A mobile robot carries samples in tilted holders, and your part seats one sample. Two per robot, 80 a year.

The sample stands on a round flange, 60 in diameter and 14 to 22 thick, and weighs up to 0.3 kg. The robot lowers it square to the holder and may be 2 mm off centre.

The holder is a steel channel tilted by 45°. Datum: its floor, at the lower end, on the centre line. Two M4 threads lie 62 up the slope and 34 to each side, in 4 mm plate. The cheeks are 102 apart and 28 high; between 20 and 40 up the slope they rise to 66. The channel ends at 186.

An optical sensor, 12 in diameter, looks up from the floor at 102 up the slope, 17 to one side. Its tip is 22 above the floor, and it sees 5 to 50 mm. It must see the sample.

The sample needs a pocket with a wide mouth, held above the sensor. As a printed PA12 box that is one piece, soft enough not to mark the sample, and 80 a year don't justify a mould.

The pocket is 60.6 mm across and 15 mm deep. Its 2.5 mm chamfer catches a flange up to 2.8 mm off centre, more than the 2 mm expected. It sits 115 mm up the slope.

Its floor lies 61 mm above the channel, so the sample is 39 mm from the sensor's tip, inside the range. A 12 mm window in the pocket floor lets the sensor look at the flange, well away from the centre, where a sample may have a bore.

The box is 142 × 100 mm with 3 mm walls and is open below. It starts 4 mm past the raised cheeks and clears the low ones by 3 mm. Two hollow legs, 18 mm thick, reach down to the threads. The screw heads sit deep inside them, with only 8 mm of nylon under each.

The part in build123d (millimetres):

```python
"""Nest. x runs up the slope from the channel's lower end, and z stands square to it.
z = 0 is the underside of the channel's 4 mm floor plate, so the floor from which the brief measures lies at z = 4."""

from types import SimpleNamespace as Sizes
from build123d import *

CLEAR = {3: 3.4, 4: 4.5, 5: 5.5, 6: 6.6, 8: 9}
HOLDER = Sizes(x=107, z=826, tilt=45, ys=(-196, -5), w=110, tall_w=138, t=4, tip_r=3, floor=117, sensor=(102, -17), sensor_d=12, screws=((62, -34), (62, 34)),
               cheek=((0, 0), (117, 0), (117, 9), (194, 45), (114, 90), (114, 62), (40, 62), (40, 127), (0, 127)), port=(40, 24), port_at=(74, 36),
               window=((128, 28), (168, 46), (128, 68)), low_cheek=((0, 0), (186, 0), (186, 32), (40, 32), (40, 70), (20, 70), (0, 32)))
NEST = Sizes(u=(44, 186), v=(35, 80), w=100, wall=3, pocket=60.6, pocket_u=115, deep=15, lead_in=2.5, leg=18, port=(104, 47), port_d=12)
UP, DOWN = (Align.CENTER, Align.CENTER, Align.MIN), (Align.CENTER, Align.CENTER, Align.MAX)


def level(z):
    return Plane.XY.offset(z)


def rounded(plane, w, l, r, at=((0, 0),)):
    with BuildSketch(plane) as sketch:
        with Locations(*at):
            RectangleRounded(w, l, r)
    return sketch.sketch


def bosses(face, points, d, h):
    with Locations(*[face.location * Pos(*p) for p in points]):
        Cylinder(d / 2, h, align=UP)


def holes(face, points, d, depth):
    with Locations(*[face.location * Pos(*p) for p in points]):
        Cylinder(d / 2, depth, align=DOWN, mode=Mode.SUBTRACT)


n, length, middle = NEST, NEST.u[1] - NEST.u[0], [(sum(NEST.u) / 2, 0)]
with BuildPart() as nest:
    extrude(rounded(level(n.v[0]), length, n.w, 6, middle), n.v[1] - n.v[0])
    chamfer(nest.faces().sort_by(Axis.Z)[-1].edges(), 1.5)
    extrude(rounded(level(n.v[0]), length - 2 * n.wall, n.w - 2 * n.wall, 3, middle), n.v[1] - n.v[0] - n.wall, mode=Mode.SUBTRACT)
    bosses(level(n.v[1] - n.deep - n.wall), [(n.pocket_u, 0)], n.pocket + 2 * n.wall + n.lead_in, n.deep)
    bosses(level(HOLDER.t), HOLDER.screws, n.leg, n.v[1] - n.wall - HOLDER.t)
    holes(level(n.v[1]), [(n.pocket_u, 0)], n.pocket, n.deep)
    chamfer(nest.faces().sort_by(Axis.Z)[-1].inner_wires()[0].edges(), n.lead_in)
    holes(level(n.v[1] - n.deep), [HOLDER.sensor], HOLDER.sensor_d, n.wall)  # the sensor sees the workpiece through it
    holes(Plane.XZ.offset(n.w / 2), [n.port], n.port_d, n.wall)
    holes(level(n.v[1]), HOLDER.screws, CLEAR[4], n.v[1])
    holes(level(n.v[1]), HOLDER.screws, n.leg - 2 * n.wall, n.v[1] - HOLDER.t - 8)

result = nest.part
```
